- One cheek of a suspension rocker that shares a vehicle's weight between a drive module and two casters.
- Datum: x from the vehicle's middle plane, y from mid-length (nose negative), z from the floor; mm.
- Pivot: spherical plain bearing, outer ring 26 by 9, centred at x −208, y −577, z 75. It presses down with up to 3.7 kN.
- Caster plate: top at z 100, from y −668 to −598. An M8 screw's end stands 2 above it at x −202, y −608.
- Module's carrier: underside at z 160, over this arm from y −422 to −372. It bears 570 N, at y −397.
- Frame: its face is at x −217. A fixed round stop, 16 in diameter, crosses the arm at y −540, z 135, and must end the travel at 2.4° each way.
- Dry, indoors; 300 a year.

All the loads lie nearly in one upright plane, so a flat plate carries them edgewise. It is 10 mm S235, laser cut and welded to carrier and caster plate. The bearing's seat is bored after welding, which would otherwise pull it out of place.

The outline joins three places: a 20 mm radius round the pivot, a foot on the caster plate and a straight top edge under the carrier. At the 36 mm window, 570 N × 93 mm gives 53 N m. The plate is about 69 mm deep there, so the stress is only some 8 MPa.

The bearing sits in a bore 8 mm deep, against a shoulder of 23 mm. A 22 mm hole round the stop leaves 3 mm each way; at 70 mm from the pivot that is 2.4°. A 9 mm radius notch in the foot clears the caster's screw.

The model, in CadQuery:

```python
"""Mirrored arm."""

import math
import cadquery as cq

HALF_WIDTH = 240
BODY_END = 555
SHEET = 3
PLATE = 10
LEAD_IN = 0.5
INSIDE = HALF_WIDTH - SHEET
PIVOT_Y = 397
ROCKER_POST = (20, 30)
ROCKER_POST_X = INSIDE - ROCKER_POST[0]
ROCKER_POST_Y = BODY_END - ROCKER_POST[1] / 2
ROCKER_Y, ROCKER_Z, ROCKER_R = 577, 75, 20
BALL_WIDTH = 12
RACE_D = 26
RACE_WIDTH = 9
RACE_SEAT_D, RACE_SEAT, RACE_SHOULDER = RACE_D - 0.02, 8, 23
SHIM_PACK = 3
BALL_X = ROCKER_POST_X - SHIM_PACK - BALL_WIDTH / 2
ROCKER_X, ROCKER_TOE, ROCKER_RELIEF, ROCKER_WINDOW = BALL_X - RACE_WIDTH / 2 + RACE_SEAT - PLATE, (648, 122), 9, (490, 126, 36)
ROCKER_STOP_Z, ROCKER_PLAY = 135, 3  # the stop's play each way: the drive wheels rise or sink 10 against the casters
SHOULDER_D = 16
CARRIER_Z = 160
CARRIER_END = (215, 25)
CASTER_HEIGHT = 90
TAIL_R = 10


def sin(degrees):
    return math.sin(math.radians(degrees))


def cos(degrees):
    return math.cos(math.radians(degrees))


def asin(ratio):
    return math.degrees(math.asin(ratio))


def on(centre, r, angle):
    """The point at angle on a circle."""
    return (centre[0] + r * cos(angle), centre[1] + r * sin(angle))


def make_rocker_arm():
    pivot, tail = (-ROCKER_Y, ROCKER_Z), (CARRIER_END[1] - 4 - PIVOT_Y, CARRIER_Z - TAIL_R)
    sole, heel, (toe, toe_top) = CASTER_HEIGHT + PLATE, -ROCKER_Y - ROCKER_R, ROCKER_TOE
    outer = -ROCKER_X - PLATE

    # the common tangent under the pivot and the tail
    way = math.degrees(math.atan2(tail[1] - pivot[1], tail[0] - pivot[0]))
    under = way - 90 + asin((ROCKER_R - TAIL_R) / math.dist(pivot, tail))

    return (
        cq.Workplane("YZ", origin=(outer, 0, 0))
        .moveTo(tail[0], CARRIER_Z)
        .lineTo(-BODY_END, CARRIER_Z)
        .lineTo(-toe, toe_top)
        .lineTo(-toe, sole)
        .lineTo(heel - 2 * ROCKER_RELIEF, sole)
        .threePointArc((heel - ROCKER_RELIEF, sole + ROCKER_RELIEF), (heel, sole))  # over a caster's screw
        .lineTo(heel, ROCKER_Z)
        .threePointArc(on(pivot, ROCKER_R, 225), on(pivot, ROCKER_R, under))
        .lineTo(*on(tail, TAIL_R, under))
        .threePointArc(on(tail, TAIL_R, way), (tail[0], CARRIER_Z))
        .close()
        .moveTo(-ROCKER_POST_Y, ROCKER_STOP_Z)
        .circle(SHOULDER_D / 2 + ROCKER_PLAY)
        .moveTo(-ROCKER_WINDOW[0], ROCKER_WINDOW[1])
        .circle(ROCKER_WINDOW[2] / 2)
        .extrude(PLATE)
        .faces("<X")
        .workplane(origin=(outer, *pivot))
        .cboreHole(RACE_SHOULDER, RACE_SEAT_D, RACE_SEAT)
        .faces("<X")
        .edges(cq.selectors.NearestToPointSelector((outer, *pivot)))
        .chamfer(LEAD_IN)
    )


result = make_rocker_arm()
```
